- Lifts a 13 kg quadcopter together with three others. This hand turns anticlockwise seen from above; 2,000 a year.
- Diameter: 381 mm. The nearest neighbouring disc is 71 mm away.
- Datum: the motor's seat, a 20 mm face with radial serrations 0.4 mm high.
- Shaft: 8 mm, standing 26 mm above the seat. An M8 flanged locknut, 17.9 mm across and 9.4 mm high, clamps the propeller down.
- The motor's rim, 50 mm across, lies 7.9 mm below the seat.
- Thrust: 64 N at 9,500 rpm with about 1.3 N m; 32 N at about 6,700 rpm in hover.
- Grass, grit and handling nick the edges; it is the part replaced most often.
- -10 to 40 °C, outdoors.

A twisted blade that is replaced often suits injection moulding. PA6-GF30 gives stiffness without being brittle.

Three blades share the thrust. Their pitch angle falls from 29° near the hub to 8.5° at the tip, about 7 inches of advance a turn. The chord is 32 mm at its widest, and the thickness falls from about 5 mm at the root to about 1.4 mm at the tip, where mass pulls hardest. The mid-chord line rises 6 mm from hub to tip, so centrifugal pull works against bending by thrust. The trailing edge ends in a 0.7 mm land, which the melt fills and which resists nicks.

The hub is 22 mm across and 13 mm high, which leaves the nut its full thread. Nine pockets thin it for even cooling, placed so that a rib lies behind each blade. The gate sits on the axis, so the blades fill alike; reaming the bore to 8.03 mm removes it. Between the blades the hub's side narrows upward by 1° from just above its foot. Under the blades only the lower half of the mould can form it, and the same slope would hold that half back by about 0.15 mm at the leading edge. There the side widens upward by 1° instead, from a radius of 10.6 mm at the hub's foot to the blade. That leaves 1.7 mm of wall outside the pockets, as much as at the hub's top. The pocket walls see an estimated 58 MPa at full throttle, to be proved by an overspeed test.

CAD program (build123d, mm):

```python
"""Propeller CCW. The origin is the middle of the hub, 6.5 mm above the motor's seat; +z is up."""

import math
from build123d import *

LEAD_IN = 0.4
PROP_R, BLADES, HUB_D, HUB_H, HUB_BORE, HUB_WAIST, DRAFT = 190.5, 3, 22, 13, 8.03, -5.7, 1
HUB_POCKETS, POCKET_R, POCKET_D, POCKET_DEPTH = 9, 7.5, 3.2, 9.5
HUB_FOOT_R = 10.6  # under the blades, where the lower half of the mould forms the hub's side
BLADE = [  # radius, leading edge, trailing edge, height of mid-chord, pitch angle, thickness
    (7, 7.5, -7.5, 1.2, 14, 5.2), (18, 8.5, -9, 1.3, 22, 5.1), (30, 11.5, -12, 1.6, 29, 4.7), (45, 13.7, -13.6, 2.1, 29, 4.1),
    (60, 15, -14.4, 2.7, 25, 3.7), (80, 16, -14, 3.4, 19.5, 3.3), (100, 16, -12.6, 4.1, 16, 2.9), (125, 15, -10.2, 5, 13, 2.5),
    (150, 12.6, -8.2, 5.9, 10.5, 2.1), (170, 9.6, -6.6, 6.6, 9.5, 1.8), (183, 7.2, -5.2, 7, 9, 1.6), (PROP_R, 4, -2.8, 7.2, 8.5, 1.4)]
AIRFOIL_UPPER, AIRFOIL_LOWER = [(0.01, 0.62), (0.25, 1.15), (0.6, 0.62)], [(0.01, -0.4), (0.25, -0.3), (0.6, -0.15)]
TRAILING_EDGE = 0.7  # a blunt land, which the melt fills and which takes no nick


def chord_point(row, share, rise=0):
    """A point of a blade section: share of the chord from the leading edge, and rise above the chord."""
    r, lead, trail, height, angle, _ = row
    y = lead + (trail - lead) * share
    return r, y, height + (y - (lead + trail) / 2) * math.tan(math.radians(angle)) + rise


def blade_section(row):
    skins = []
    for side, airfoil in ((1, AIRFOIL_UPPER), (-1, AIRFOIL_LOWER)):
        points = [chord_point(row, share, rise * row[-1]) for share, rise in airfoil]
        skins.append(Edge.make_bezier(chord_point(row, 0), *points, *[chord_point(row, share, side * TRAILING_EDGE / 2) for share in (0.9, 1)]))
    return Face(Wire([*skins, Edge.make_line(*[skin @ 1 for skin in skins])]))


lean = math.tan(math.radians(DRAFT))
with BuildPart(mode=Mode.PRIVATE) as blade:
    loft([blade_section(row) for row in BLADE])
with BuildPart(mode=Mode.PRIVATE) as relief:  # cut from the hub's side, up to the blade's chord, so that the side widens upward there
    (lead, lead_z), (trail, trail_z) = [chord_point(BLADE[0], share)[1:] for share in (-0.05, 1.05)]  # just past the blade's edges
    with BuildSketch(Plane.YZ):
        Polygon((lead, lead_z), (trail, trail_z), (1.05 * trail, -HUB_H / 2), (1.05 * lead, -HUB_H / 2), align=None)
    extrude(amount=HUB_D)
    with BuildSketch(Plane.XY.offset(-HUB_H / 2)):
        Circle(HUB_FOOT_R)
    extrude(amount=HUB_H, taper=-DRAFT, mode=Mode.SUBTRACT)
with BuildPart() as prop:
    with BuildSketch(Plane.XZ):
        Polygon((0, -HUB_H / 2), (HUB_D / 2 - (HUB_WAIST + HUB_H / 2) * lean, -HUB_H / 2), (HUB_D / 2, HUB_WAIST),
                (HUB_D / 2 - (HUB_H / 2 - HUB_WAIST) * lean, HUB_H / 2), (0, HUB_H / 2), align=None)
    revolve(axis=Axis.Z)
    fillet(prop.edges().group_by(Axis.Z)[-1], 0.6)
    with PolarLocations(0, BLADES, 0):
        add(relief.part, mode=Mode.SUBTRACT)
        add(blade.part)
    with BuildSketch(Plane.XY.offset(HUB_H / 2)), PolarLocations(POCKET_R, HUB_POCKETS, 180 / HUB_POCKETS):  # a rib lies behind each blade
        Circle(POCKET_D / 2)
    extrude(amount=-POCKET_DEPTH, taper=DRAFT, mode=Mode.SUBTRACT)
    with Locations(Location((0, 0, -HUB_H / 2), (180, 0, 0))):  # drilling and reaming take away the gate, which lies on the axis
        CounterSinkHole(HUB_BORE / 2, HUB_BORE / 2 + LEAD_IN, counter_sink_angle=90)

result = prop.part
```
